Each of a crawler's two headlamps has a flat acrylic lens on an O-ring, and needs a retainer that can be taken off to change it. The lens's axis is the datum.

- Lens: 19 mm in diameter, 3 mm thick, its front face level with the floor of a recess 2 mm deep.
- Light: three LEDs on a 4 mm radius, each 3.4 mm across, their tops 3.4 mm behind the lens's front face; block as little as possible.
- Two M2 countersunk screws, 13 mm above and below the axis.
- The hull's nose leaves room for 24 × 36 mm, upright.
- Nothing may stand proud of the recess.
- Load: the O-ring's squeeze; water at 50 m pushes the lens the other way.
- Salt water, knocks from steelwork; 300 a year.

Pressure holds the lens in, so the retainer carries little more than the seal's push and the odd knock. Stainless 316 sheet of 2 mm fills the recess flush and needs no finish. It is laser cut, then countersunk.

The bore is 16 mm. It overlaps the 19 mm lens by 1.5 mm all round, and stays well outside the LEDs, which reach 5.7 mm from the axis.

With screws only above and below, the outline can be an upright oval, 22 × 34 mm, made of four arcs. The M2 heads need countersinks 4.5 mm across. These leave about 2.8 mm of metal toward the bore and 1.8 mm toward the tip, and the heads end level with the face.

The model, in CadQuery:

```python
"""Lamp bezel."""

import math
import cadquery as cq


def polar(r, angle, centre=(0, 0)):
    return centre[0] + r * math.cos(math.radians(angle)), centre[1] + r * math.sin(math.radians(angle))


BEZEL_W = 22
BEZEL_H = 34
BEZEL_END_R = 7
BEZEL_T = 2
BEZEL_BORE = 16
BEZEL_SCREW = 13
CLEAR = {2: 2.4, 2.5: 2.9, 3: 3.4, 4: 4.5, 5: 5.5, 6: 6.6}


def oval():
    """A lamp bezel's outline, of four arcs."""
    a, b, r = BEZEL_H / 2, BEZEL_W / 2, BEZEL_END_R
    flank_r = ((a - r) ** 2 + b * b - r * r) / (2 * (b - r))
    x, y = polar(r, math.degrees(math.atan2(a - r, flank_r - b)), (0, a - r))
    return (
        cq.Workplane("XY")
        .moveTo(x, -y)
        .threePointArc((b, 0), (x, y))
        .threePointArc((0, a), (-x, y))
        .threePointArc((-b, 0), (-x, -y))
        .threePointArc((0, -a), (x, -y))
        .close()
    )


def countersunk(body, points, d):
    """Holes for countersunk screws with 90-degree heads, here ISO 7046 M2."""
    return body.faces(">Z").workplane().pushPoints(points).cskHole(CLEAR[d], 2.24 * d, 90)


bezel = oval().extrude(BEZEL_T).faces(">Z").workplane().hole(BEZEL_BORE)

result = countersunk(bezel, [(0, BEZEL_SCREW), (0, -BEZEL_SCREW)], 2)
```
